- Swings 125° out from the side of a bench bearing heater to support large hot rings. Worst load: half of 300 kg, 1,470 N, midway between its glides.
- Datum: hinge axis and bench. "Back" runs along the closed arm, "out" away from the machine.
- Top plate, 4 mm thick with its work face 105 mm high, forms the upper hinge eye. A lug under the arm, its top 19 mm high, forms the lower one.
- M6 glides: 62 and 458.5 mm back, 6 mm out.
- The base's conical knuckle surrounds the axis: radius 46.5 mm at 30 mm height, 37.5 mm at 97 mm. The base also stops the swing.
- Slide latch: opening 40.4 × 22.4 mm, 448 mm back, 52 mm high.
- A fin of the base stands inside the closed arm's tip and takes the latch's bolt: 473 to 478 mm back, up to 42 mm out and 90 mm high.
- Room when closed: base wall 16 mm inward, 68 mm outward, hood 479 mm back.
- Stray magnetic field; work up to 200 °C on the plate.
- 400 a year.

The arm is a beam on two glides, 396.5 mm apart. Its worst moment is 1,470 N × 396.5 mm / 4 = 146 N·m. Counting only 70 mm of the 5 mm outer wall, that is 36 MPa, which A356 carries. Aluminium is also non-magnetic and light to swing.

For 400 a year a sand pattern is enough. The section is a channel open toward the base, and its flanges spread by 2.5 mm toward the mouth so that the pattern draws. The arm's ends, the end wall and the sides of the pads lie along the draw, and without draft they would tear the sand. Each has 1°, taken off the metal: up to 1.15 mm at the mouth, so the top plate overhangs the tip by as much. The top plate's seat and the arm's underside must end flat, and the program builds them as milled. The pattern needs stock on both, which the model still lacks: 2 mm at the mouth and 3 mm at the wall, which gives them 1° of draft too. They are milled after casting.

Pads 8.5 to 10 mm thick take the threads for glides and lug. At the tip, an end wall leads the load from the top flange down to the glide. It is 6.7 mm thick at its outer edge and 5.7 mm at the mouth; a 6 mm wall would be left with 3.7 mm there by the draft. It stops 19 to 30 mm short of the outer wall, to let the latch's bolt pass. That gap does not draw, so a small sand core must form it.

Near the hinge the flanges stop short. Only the outer wall runs on past the conical knuckle, and its end meets the base at 125°.

The top plate lies in a rebate. The rim beside it is 1 mm lower than the work face, so hot rings stay off the powder coat.

CAD program (build123d, mm):

```python
"""Far arm. The hinge axis is at x = 434, y = 92, and the bench is z = 0; back is -x and out is +y.
It is drawn at -y, as the near arm, and mirrored at the end."""

from math import radians, tan
from build123d import *

NEAR, FAR = -1, 1
SIDES = (NEAR, FAR)
UP = (0, 0, 1)
DOWN = (0, 0, -1)
FRONT = (1, 0, 0)
KNEE = 30
BASE_TOP = 97
DECK_TOP = 105
LEAN = 10.5  # of the arms' and the hood's sides
SLOPE = tan(radians(LEAN))
CAST_FILLET = 3
ARM_X0, ARM_X1, ARM_HALF, ARM_BOTTOM, ARM_TUCK, ARM_WALL = -42, 415, 131, 19, 135.5, 5
ARM_INNER, ARM_SOLE_Z, ARM_FLANGE_Z, ARM_FLANGE_X1, ARM_RIM = 79, 24, 93, 394, 2.5
ARM_TOP = DECK_TOP - 1  # hot work lies on the plate, clear of the rim's powder coat
ARM_RELIEF_Y, ARM_RELIEF_R = ARM_HALF - ARM_RIM - 0.5, 5.5
ARM_PADS, ARM_PAD_Z, ARM_END_WALL, ARM_HEEL = ((-37, -12), (335, 383)), 29, (8, 30), 7
ARM_DRAFT = 1  # on ends, end wall and pads, toward the mouth
PIVOT_X = 434
PLATE_T = 4
ARM_SEAT = DECK_TOP - PLATE_T
PLATE_SCREWS = ((3, 99), (353, 99))
LUG_SCREWS = ((351, 96), (366, 119))
TIP_GLIDE, HINGE_GLIDE = (-24.5, 98), (372, 98)  # open or shut, an arm stands on the bench at both ends
PLATE_THREAD, SOLE_THREAD = 10, 12
LATCH_X = -14
LATCH_Z = 52
LATCH_HOLE = (40.4, 22.4)
LATCH_HOLE_R = 3.2


def arm_half(z):
    return ARM_HALF + (DECK_TOP - z) * SLOPE


def flank(side, x, half, z):
    """A plane on a leaning side, its z pointing out."""
    return Plane((x, side * half, z), x_dir=FRONT, z_dir=(0, side, SLOPE))


def at(point, way=UP):
    """The place of a part whose z axis points that way."""
    return Location(Plane(point, x_dir=(0, -1, 0) if way[0] else FRONT, z_dir=way))


def outline(points):
    """A polygon whose face looks up, whichever way its corners run."""
    points = list(points)
    area = sum(a[0] * b[1] - b[0] * a[1] for a, b in zip(points, points[1:] + points[:1]))
    return Face(Wire.make_polygon(points if area > 0 else points[::-1]))


def corners(sketch, *points):
    return [sketch.vertices().sort_by_distance((*p, 0))[0] for p in points]


def creases(part, within):
    """The sharp edges of a part whose middle lies in a region, each with the difference of its two faces' normals."""
    normals = {}
    for face in part.faces():
        for edge in face.edges().filter_by(lambda edge: within(edge @ 0.5)):
            normals.setdefault(edge, []).append(face.normal_at(edge @ 0.5))
    return {edge: (a - b[0]).normalized() for edge, (a, *b) in normals.items() if b and a.get_angle(b[0]) > 25}


def inside_corners(part, within=lambda point: True):
    return [edge for edge, way in creases(part, within).items() if part.is_inside(edge @ 0.5 + way * 0.3)]


LATCH_PLANES = {side: flank(side, LATCH_X, arm_half(LATCH_Z), LATCH_Z) for side in SIDES}


def arm_plan(x0, x1, half=arm_half(KNEE)):
    """A plan from y = -half to the mouth. Its ends are x0 and x1 at the knee, and close in toward the mouth, so that the pattern draws."""
    back, mouth = [(arm_half(KNEE) - y) * tan(radians(ARM_DRAFT)) for y in (half, ARM_INNER)]
    return outline([(x0 + back, -half), (x1 - back, -half), (x1 - mouth, -ARM_INNER), (x0 + mouth, -ARM_INNER)])


def arm_casting():
    """The near hand: a channel, open toward the base, with a rebate for its top plate.
    The plate's seat and the underside are drawn as milled; the pattern needs stock on both."""
    brow, knee, heel = (-arm_half(ARM_TOP), ARM_TOP), (-arm_half(KNEE), KNEE), (-ARM_TUCK, ARM_BOTTOM)
    inner_knee, inner_top = (ARM_WALL - arm_half(KNEE + 2), KNEE + 2), (ARM_WALL - arm_half(ARM_FLANGE_Z), ARM_FLANGE_Z)
    with BuildPart() as part:
        with BuildSketch(Plane.YZ.offset(ARM_X0)) as section:
            add(outline([brow, knee, heel, (ARM_HEEL - ARM_TUCK, ARM_BOTTOM), inner_knee, inner_top,
                         (-ARM_INNER, ARM_FLANGE_Z + 1.5), (-ARM_INNER, ARM_SEAT), (ARM_RIM - ARM_HALF, ARM_SEAT), (ARM_RIM - ARM_HALF, ARM_TOP)]))
            fillet(corners(section, knee, inner_knee, inner_top), 3)
            fillet(corners(section, brow), 1.5)
        extrude(amount=ARM_X1 - ARM_X0)
        extrude(arm_plan(ARM_X0, ARM_X1), amount=DECK_TOP, mode=Mode.INTERSECT)
        # the lower flange joins the two pads, from middle to middle
        start, end = [sum(pad) / 2 for pad in ARM_PADS]
        with BuildSketch(Plane.YZ.offset(start)):
            add(outline([(-ARM_INNER, ARM_BOTTOM), (-ARM_INNER, ARM_SOLE_Z - 1), (-ARM_TUCK, ARM_SOLE_Z), (3 - ARM_TUCK, ARM_BOTTOM)]))
        extrude(amount=end - start)
        for x0, x1 in ARM_PADS:
            with BuildPart():
                with BuildSketch(Plane.YZ.offset(x0)):
                    add(outline([(-ARM_INNER, ARM_BOTTOM), (-ARM_INNER, ARM_PAD_Z - 1.5), (ARM_WALL - arm_half(KNEE), ARM_PAD_Z), (3 - ARM_TUCK, ARM_BOTTOM)]))
                extrude(amount=x1 - x0)
                extrude(arm_plan(x0, x1), amount=ARM_SEAT, mode=Mode.INTERSECT)
        # the end wall leads the load from the flange down to the glide; the latch's bolt passes beside it
        end_wall = arm_plan(ARM_PADS[0][0], ARM_PADS[0][0] + ARM_END_WALL[0], ARM_INNER + ARM_END_WALL[1])
        extrude(Pos(0, 0, ARM_BOTTOM) * end_wall, amount=ARM_SEAT - ARM_BOTTOM)
        fillet(inside_corners(part.part, lambda point: point.Z < BASE_TOP), CAST_FILLET)
    return part.part


side = FAR

with BuildPart() as part:
    add(arm_casting())
    # only the wall passes round the knuckle; the flanges' end has draft too
    with BuildSketch() as relief:
        add(outline([(ARM_FLANGE_X1, -ARM_RELIEF_Y), (PIVOT_X, -ARM_RELIEF_Y), (PIVOT_X, 0), (ARM_FLANGE_X1 - ARM_RELIEF_Y * tan(radians(ARM_DRAFT)), 0)]))
        fillet(corners(relief, (ARM_FLANGE_X1, -ARM_RELIEF_Y)), ARM_RELIEF_R)
    extrude(amount=ARM_SEAT, mode=Mode.SUBTRACT)
    with BuildSketch(LATCH_PLANES[NEAR]):
        RectangleRounded(*LATCH_HOLE, LATCH_HOLE_R)
    extrude(amount=ARM_WALL + 1, both=True, mode=Mode.SUBTRACT)
    with Locations([(x, -y, ARM_SEAT) for x, y in PLATE_SCREWS]):
        Hole(2.5, PLATE_THREAD)
    for d, places in ((5, LUG_SCREWS), (6, (TIP_GLIDE, HINGE_GLIDE))):
        with Locations([at((x, -y, ARM_BOTTOM), DOWN) for x, y in places]):
            Hole(d / 2, SOLE_THREAD)
    if side == FAR:
        mirror(about=Plane.XZ, mode=Mode.REPLACE)

result = part.part
```
